Twin drive wheels on a mower are clamped to their hub by four long M10 bolts. Between the two wheel discs sits a spacer with an aluminium flange at each end. This part surrounds one bolt between the flanges and keeps them from being pulled together.

Requirements:
- The flanges' inner faces are 142 mm apart.
- The bolts lie on a 100 mm circle. A 60 mm tube runs along the middle, and the flanges are 128 mm across; stay between the two.
- Each bolt is tightened to 25 kN.
- It becomes one unit with the flanges, so that the spacer is handled as a single piece.
- Rain, mud and fertiliser reach it.
- 1,600 are needed a year.

This is a short column under 25 kN. To join it to aluminium flanges by welding, it has to be aluminium too, so I use 6061-T6 tube, sawn to 142 mm. Four are sawn against one stop, because sleeves of unequal length would share the clamping unevenly.

The bore is 12 mm, 1 mm clear all round the bolt. With 22 mm outside, the section is 267 mm² and the stress 94 MPa. Weld heat softens this alloy to a yield of roughly 105 MPa near the ends, so a thinner wall would not do.

The bolt circle leaves 20 mm towards the middle tube and 14 mm to the flange's edge. A radius of 11 mm fits both and leaves room for the weld.

CAD program (build123d, mm):

```python
"""Spacer sleeve."""

from functools import cache
from build123d import *

TYRE_Y = (397, 579)
DISC_OFFSET = 10  # the discs of a twin face each other
DISC_Y = (TYRE_Y[0] + DISC_OFFSET, TYRE_Y[1] - DISC_OFFSET)
DISC_T = 4
SPACER_T = 8


def outline(points, r=0, plane=Plane.XY):
    with BuildSketch(plane) as shape:
        with BuildLine():
            Polyline(*points, close=True)
        make_face()
        if r:
            fillet(shape.vertices(), r)
    return shape.sketch


def corners(x0, x1, y0, y1):
    return [(x0, y0), (x1, y0), (x1, y1), (x0, y1)]


def turned(profile, mode=Mode.ADD):
    """A profile of (radius, z) revolved about Z."""
    revolve(outline(profile, plane=Plane.XZ), Axis.Z, mode=mode)


@cache
def make_sleeve(outside, bore, length):
    with BuildPart() as sleeve:
        turned(corners(bore / 2, outside / 2, 0, length))
    return sleeve.part


result = make_sleeve(22, 12, DISC_Y[1] - DISC_Y[0] - DISC_T - 2 * SPACER_T)
```
